- What a technician pushes to free a hot-plug power module: it must be found by eye and by touch, and be maroon.
- It sits on a steel tongue 5 mm wide, 0.8 mm thick and 11 mm long. The tongue has a barb on each edge, 0.25 mm proud, from 4 mm to 5.6 mm beyond the tongue's root. The barbs' square ends face the root.
- Datum: middle of the tongue at its root. Room: 8 mm to each side, but only 5.5 mm to the right over the first 4.5 mm forward, where an arm of the same steel sheet runs beside the tongue; 3.5 mm below (a mains plug passes there), 6 mm above, 21 mm forward.
- The thumb pushes sideways from the right, with 15 N at most.
- It must go on by hand pressure and stay on for life.
- Flame rating V-0; air up to 55 °C plus the module's own warmth.
- 200,000 a year.

Colour, a face that the thumb can feel and a V-0 rating point to a moulding, and PC-ABS takes the colour well. It is parted in its middle plane with 1.5° of draft. A slide from the mouth forms the pocket. The right face needs a second slide, because its upper and lower rows of studs stand out 0.4 mm across the draw and would lock in the mould's halves.

The pocket is 4.92 mm wide for the 5 mm tongue, so it presses on without play. The barbs snap into a window that opens downward, with 0.1 mm to spare at each end, and their square ends keep the pad from coming off. A taller relief, 3 mm wide, along the middle of the pocket leaves the tongue bearing near its edges.

The body is 4.4 mm thick, which clears the plug below. A raised field adds 0.7 mm on top, and the right edge, where the thumb pushes, grows to 6 mm. That face carries 18 small raised studs for grip. The length is 13.5 mm, enough for the 11 mm tongue with a closed end in front of it.

The model, in FreeCAD:

```python
"""Thumb pad. Pressed onto the latch's barbed tongue; the origin is the middle of its mouth."""

import math

import FreeCAD as App
import Part
from FreeCAD import Vector

T = 0.8
PLAY = 0.1
TONGUE_W = 5
TONGUE_L = 11
BARB, BARB_L, BARB_IN = 0.25, 1.6, 4  # a pair on the tongue, in a window of the pad's underside
PAD_L = 13.5
PAD_W = 8.4
PAD_T = 4.4
THUMB_H = 6


def window(x0, y0, x1, y1, radius=0.4, z=0):
    up = Vector(0, 0, 1)
    r = radius
    return Part.Wire([
        Part.makeLine(Vector(x0 + r, y0, z), Vector(x1 - r, y0, z)),
        Part.makeCircle(r, Vector(x1 - r, y0 + r, z), up, 270, 360),
        Part.makeLine(Vector(x1, y0 + r, z), Vector(x1, y1 - r, z)),
        Part.makeCircle(r, Vector(x1 - r, y1 - r, z), up, 0, 90),
        Part.makeLine(Vector(x1 - r, y1, z), Vector(x0 + r, y1, z)),
        Part.makeCircle(r, Vector(x0 + r, y1 - r, z), up, 90, 180),
        Part.makeLine(Vector(x0, y1 - r, z), Vector(x0, y0 + r, z)),
        Part.makeCircle(r, Vector(x0 + r, y0 + r, z), up, 180, 270),
    ])


def tapered_window(x0, y0, x1, y1, radius, height, taper):
    d = height * math.tan(math.radians(taper))
    bottom = window(x0, y0, x1, y1, radius)
    top = window(x0 + d, y0 + d, x1 - d, y1 - d, radius - d, height)
    return Part.makeLoft([bottom, top], True, True)


def tapered_block(length, width, height, taper):
    """A block that narrows upwards, centred on the origin in x and y."""
    d = height * math.tan(math.radians(taper))
    wires = []
    for x, y, z in ((length / 2, width / 2, 0), (length / 2 - d, width / 2 - d, height)):
        wires.append(Part.makePolygon([
            Vector(-x, -y, z), Vector(x, -y, z), Vector(x, y, z), Vector(-x, y, z), Vector(-x, -y, z)
        ]))
    return Part.makeLoft(wires, True, True)


def pad_hollows():
    """The pocket for the tongue, and the window from below in which the barbs catch."""
    depth = TONGUE_L + PLAY
    width = TONGUE_W - 0.08
    pocket = Part.makeBox(width, depth, T, Vector(-width / 2, -depth, -T / 2)).fuse(
        Part.makeBox(TONGUE_W - 2, depth, 2, Vector(-(TONGUE_W - 2) / 2, -depth, -1))
    )
    length = BARB_L + 2 * PLAY
    width = TONGUE_W + 2 * (BARB + PLAY)
    catch = Part.makeBox(
        width, length, THUMB_H,
        Vector(-width / 2, PLAY - BARB_IN - length, T / 2 + PLAY - THUMB_H),
    )
    return pocket, catch


right = PAD_W / 2 - 0.3
pad = tapered_window(-PAD_W / 2, -PAD_L, right, 0, 0.6, PAD_T / 2, 1.5)
top = max(pad.Faces, key=lambda f: f.CenterOfMass.z)
pad = pad.makeChamfer(0.4, top.Edges)
rail = tapered_window(right - 1.5, -PAD_L, right, 0, 0.6, THUMB_H / 2, 1.5)
pad = pad.fuse(rail).removeSplitter()
pad = pad.fuse(pad.mirror(Vector(0, 0, 0), Vector(0, 0, 1)))

rest = tapered_block(3.6, 6.8, 0.7, 10)
rest.translate(Vector(-0.9, -PAD_L / 2, PAD_T / 2))

# knurl for the thumb
tooth = tapered_block(1.4, 1.5, 0.5, 35)
tooth.rotate(Vector(0, 0, 0), Vector(0, 1, 0), 90)
knurl = [
    tooth.translated(Vector(right - PLAY, -PAD_L / 2 + 2 * (i - 2.5), 1.9 * (j - 1)))
    for i in range(6)
    for j in range(3)
]
pad = pad.multiFuse([rest] + knurl)

pocket, catch = pad_hollows()
result = pad.cut(pocket).cut(catch).removeSplitter()
Part.show(result)
```
